Needed at 4,000 a year, this sliding bar carries a 150 g blade across a parts track on a 20 mm stroke, in a greased way 10 mm square that still holds its last 15.5 mm when fully out. Measured from the tip, the blade's M4 screws cross it at 5 and 15 mm, from above or from the side; a lock bar 5.9 mm wide, with a 2 mm nose between 45° flanks and its corners rounded to 1.6 mm, must enter one flank by 2 mm at 47.5 mm; and a rod head 5.9 mm across and 2.4 mm thick, bevelled at 30° to its axis down to a 4 mm front face and a 5.3 mm rear face, with a neck 3 mm across flats and 3.2 mm long behind it, pulls and pushes from 51.5 mm and must be joined by lowering the bar over it. It takes 140 N at the outer screw in any cross direction and about 1 kN from the head at each outward stop, a wall stands 57.5 mm behind the tip when it is in, and one design must serve left and right.

The bar slides, is struck by the lock and carries bending, so I mill it from 420 flat bar, harden it and grind all four sides. At 9.93 × 9.97 mm it runs with little play in the 10 mm way, and at 56.5 mm long it stops 1 mm short of the wall.

The rod head sits in a T-slot, 6.9 mm wide with a 3.6 mm neck. It runs through the full height, so the bar drops over the head and also works turned over for the other side. The arms beside it are 1.5 mm thick. The 140 N gives 325 N at the rear of the guide, and at 5 mm that means about 430 MPa, which needs the hardened steel. The lips are 2.5 mm thick with 0.8 mm root radii, because they stop bar and blade.

The notch has 45° ramps and a 2.2 mm floor, slightly wider than the lock's nose. The blade holes are 4.3 mm, crossing in both directions.

CAD program (build123d, mm):

```python
"""Plunger."""

from build123d import *

stroke = 20
hole_break = 0.2
way = 10
plunger_w, plunger_h = way - 0.07, way - 0.03  # the anodic layer takes 0.025 of the side play
plunger_chamfer = 0.3
reach_in = 21
reach_out = reach_in + stroke
blade_hole_d, blade_hole_ys = 4.3, (5, 15)
plunger_l = 56.5
tee_lip, tee_neck_w, tee_head_w, tee_head_l, tee_r = 2.5, 3.6, 6.9, 2.5, 1.1  # T-slot for the rod's head
tee_lip_r = 0.8  # root of each lip: the lips stop plunger and blade going out
lock_y = 6.5
notch_depth, notch_floor, notch_r = 2, 2.2, 1.6  # 45 degree ramps; the lock lets go within 0.3 of full stroke
BACK = (Align.CENTER, Align.MIN)


def plunger_outline(stock=0):
    """The plunger from above, tip at y = 0 and lock notch toward +x, with grinding stock on the flanks."""
    flank, depth = plunger_w / 2 + stock, notch_depth + stock
    with BuildSketch(mode=Mode.PRIVATE) as outline:
        Rectangle(2 * flank, plunger_l, align=BACK)
        chamfer(outline.vertices(), plunger_chamfer + stock)
        with Locations((flank, reach_out + lock_y)):
            Polygon((0, notch_floor / 2 + depth), (-depth, notch_floor / 2), (-depth, -notch_floor / 2),
                    (0, -notch_floor / 2 - depth), align=None, mode=Mode.SUBTRACT)
        fillet([v for v in outline.vertices() if abs(v.X - flank + depth) < 0.01], notch_r)
    return outline.sketch


def tee_pocket():
    """The room for the rod's head from above, with the plunger's tip at y = 0."""
    with BuildSketch(mode=Mode.PRIVATE) as pocket:
        with Locations((0, plunger_l - tee_lip - tee_head_l)):
            Rectangle(tee_head_w, tee_head_l, align=BACK)
        fillet(pocket.vertices().group_by(Axis.Y)[0], tee_r)
        fillet(pocket.vertices().group_by(Axis.Y)[-1], tee_lip_r)
    return pocket.sketch


with BuildPart() as plunger:
    Box(plunger_w, plunger_l, plunger_h, align=(Align.CENTER, Align.MIN, Align.CENTER))
    chamfer(plunger.edges().filter_by(Axis.Y), plunger_chamfer)
    extrude(plunger_outline(), amount=way, both=True, mode=Mode.INTERSECT)
    with BuildSketch(Plane.YZ) as side:
        Rectangle(plunger_l, plunger_h, align=(Align.MIN, Align.CENTER))
        chamfer(side.vertices(), plunger_chamfer)
    extrude(amount=way, both=True, mode=Mode.INTERSECT)
    # The T-slot runs right through, so one piece serves both sides
    with BuildSketch():
        add(tee_pocket())
        with Locations((0, plunger_l - tee_lip - tee_head_l)):
            Rectangle(tee_neck_w, tee_head_l + tee_lip, align=BACK)
    extrude(amount=way, both=True, mode=Mode.SUBTRACT)
    # Crossing blade holes, countersunk on all four faces
    for turn, size in ((0, plunger_h), (180, plunger_h), (90, plunger_w), (270, plunger_w)):
        with Locations(*[Rot(0, turn, 0) * Pos(0, y, size / 2) * Rot(0, 0, 90) for y in blade_hole_ys]):
            CounterSinkHole(blade_hole_d / 2, blade_hole_d / 2 + hole_break, size if turn < 180 else 1, 90)

result = plunger.part
```
